In a two-finger gripper this piece turns through 130° on the drive's output and pulls both fingers through links. Heights are from the output face, which has an 18 mm spigot, and six M3 threads and a 3 mm dowel on a 27 mm circle. The gripper's frame surrounds it with a 40 mm opening and a face at height 2 mm. The links are 4 mm thick and run with their undersides at 7.1 mm, on 4 mm shoulder screws with M3 threads, 22 mm from the axis on opposite sides. They sweep across the middle. A rail's support starts 33 mm from the axis. The drive gives 4 N m rated and 10 N m peak, so each pin pulls 91 N, or 227 N at peak, when its link is square to the crank. It works indoors, and 120 are made a year.

The crank has to rise through the frame's opening and then spread out over its face, so it is stepped and milled from 6061-T6.

A boss of 36 mm diameter fills the first 2.5 mm, with 2 mm to the opening all round. Above it a 38 mm disc with two arms, 10 mm wide, runs from 2.5 to 7 mm. That leaves 0.5 mm over the frame and 0.1 mm under the links. The arms end 27 mm from the axis, 6 mm short of the rail's support.

The links sweep over the middle, so the six output screws are countersunk flush with the top face. The dowel fixes the crank's angle to the drive.

The arms are tapped M3 right through their 4.5 mm for the shoulder screws. Radii of 4.5 mm where arms meet disc suit the cutter and spread the load.

The part in FreeCAD (millimetres):

```python
"""Crank."""

import math
import FreeCAD as App
import Part
from FreeCAD import Vector

Z = Vector(0, 0, 1)
SIDES = (1, -1)  # the crank's two arms
LEAD = 0.5
DOWEL_FIT = 0.02
CLEAR = {3: 3.4, 4: 4.5, 5: 5.5, 6: 6.6, 8: 9}
# Small actuator
M = 3
OUT_BOLTS = (27, 6, 30)
OUT_PILOT = 18
CRANK_R = 22
LINK_W = 10
CRANK_Z = (2.5, 7)
HUB_R = 19
NOOK_R = 4.5


def bolt_circle(pattern, z=0):
    d, count, first = pattern
    angles = [math.radians(first + 360 * k / count) for k in range(count)]
    return [Vector(d / 2 * math.cos(a), d / 2 * math.sin(a), z) for a in angles]


def drill(shape, points, way, d, depth, lead=0):
    tools = []
    for p in points:
        tools.append(Part.makeCylinder(d / 2, depth, p, way))
        if lead:
            tools.append(Part.makeCone(d / 2 + lead, d / 2, lead, p, way))
    return shape.cut(tools)


def dowel_hole(shape, points, way, d, depth):
    """Reamed to slide on a dowel."""
    return drill(shape, points, way, d + DOWEL_FIT, depth)


def countersink(shape, points, way, m, depth):
    return drill(shape, points, way, CLEAR[m], depth, lead=(2.24 * m - CLEAR[m]) / 2)  # ISO 10642


def crank_outline(z):
    """A disc with two round-ended arms; a cutter leaves the inside corners round."""
    half = LINK_W / 2
    cy = half + NOOK_R
    cx = math.sqrt((HUB_R + NOOK_R) ** 2 - cy ** 2)
    centre = Vector(cx, cy, 0)
    on_hub = centre * (HUB_R / (HUB_R + NOOK_R))
    on_arm = Vector(cx, half, 0)
    bisector = (on_hub + on_arm) * 0.5 - centre
    middle = centre + bisector * (NOOK_R / bisector.Length)

    edges = []
    for s in SIDES:
        # half the outline, from one arm's end round to the other arm
        tip_start = Vector(s * CRANK_R, -s * half, z)
        tip = Vector(s * (CRANK_R + half), 0, z)
        tip_end = Vector(s * CRANK_R, s * half, z)
        arm_1, nook_1, hub_1 = [Vector(s * p.x, s * p.y, z) for p in (on_arm, middle, on_hub)]
        hub_2, nook_2, arm_2 = [Vector(-s * p.x, s * p.y, z) for p in (on_hub, middle, on_arm)]
        edges += [
            Part.Arc(tip_start, tip, tip_end).toShape(),
            Part.LineSegment(tip_end, arm_1).toShape(),
            Part.Arc(arm_1, nook_1, hub_1).toShape(),
            Part.Arc(hub_1, Vector(0, s * HUB_R, z), hub_2).toShape(),
            Part.Arc(hub_2, nook_2, arm_2).toShape(),
            Part.LineSegment(arm_2, Vector(-s * CRANK_R, s * half, z)).toShape(),
        ]
    return Part.Face(Part.Wire(edges))


low, top = CRANK_Z
part = crank_outline(low).extrude(Z * (top - low))
part = part.fuse(Part.makeCylinder(18, low)).removeSplitter()
part = drill(part, [Vector(0, 0, 0)], Z, OUT_PILOT, top, LEAD)
part = dowel_hole(part, bolt_circle((OUT_BOLTS[0], 1, 0)), Z, M, top)
part = countersink(part, bolt_circle(OUT_BOLTS, top), -Z, 3, top)
part = drill(part, [Vector(s * CRANK_R, 0, top) for s in SIDES], -Z, 3, top)  # tapped through

result = part.removeSplitter()
Part.show(result)
```
